- Strengthens a mower's 4 mm steel side plate where the deck lift's cross shaft is held.
- Datum: the shaft's axis, square to the plate; y forward, z up.
- A pivot pin with a 30 mm collar is drawn against the inner side by one M10 screw from outside.
- The shaft loads the pin about 20 mm inboard of the collar's seat. Worst case is a deck that jams at this corner with both push rods at their limit: 3,600 N forward and 3,700 N down.
- Room on the plate's inner side: up to z 24, where the frame's top deck lies; down to z -150; from y -110 to 140. Within it, two M8 lock nuts of the bumper's bracket sit on the side plate at y 60 and y 122, both at z 6; they and their socket must stay clear.
- Outdoors, wet, with engine vibration.
- 600 a year, two in each machine.

The forces themselves are modest, but they act 20 mm off the plate and make 72 N m fore and aft and 74 N m up and down. On the 30 mm collar alone each is a pair of about 2.4 kN forces, trying to dish a 4 mm sheet. A welded plate 108 × 64 mm brings the pairs down to about 670 N at its ends and 1.2 kN at its upper and lower edges. The top deck limits it above, so it is longest fore and aft.

I make it 8 mm S235, which gives 12 mm together with the side plate and a flat seat for the collar. It is a plain laser-cut rectangle, 108 × 64 mm with 8 mm corners. It stops 21 mm above the axis, 3 mm short of the top deck, and takes the rest of its height below.

The hole is 11 mm, so a small shift in welding doesn't foul the M10 screw. The part is coated with the frame.

The model, in OpenSCAD:

```openscad
// Pivot doubler. About the cross shaft's axis: x runs forward and y up (the brief's y and z); z = 0 is halfway through the thickness.

$fn = 96;

CLEAR_10 = 11;  // clearance hole
PIVOT_DOUBLER_T = 8;

x = [-62, 46];
y = [-43, 21];
r = 8;
eps = 0.1;

// A block between limits [from, to], t thick about z = 0, with its upright edges rounded.
module block(x, y, t, r) {
    translate([x[0], y[0], -t / 2])
        linear_extrude(t)
            offset(r)
                offset(delta = -r)
                    square([x[1] - x[0], y[1] - y[0]]);
}

difference() {
    block(x, y, PIVOT_DOUBLER_T, r);
    cylinder(d = CLEAR_10, h = PIVOT_DOUBLER_T + 2 * eps, center = true);
}
```
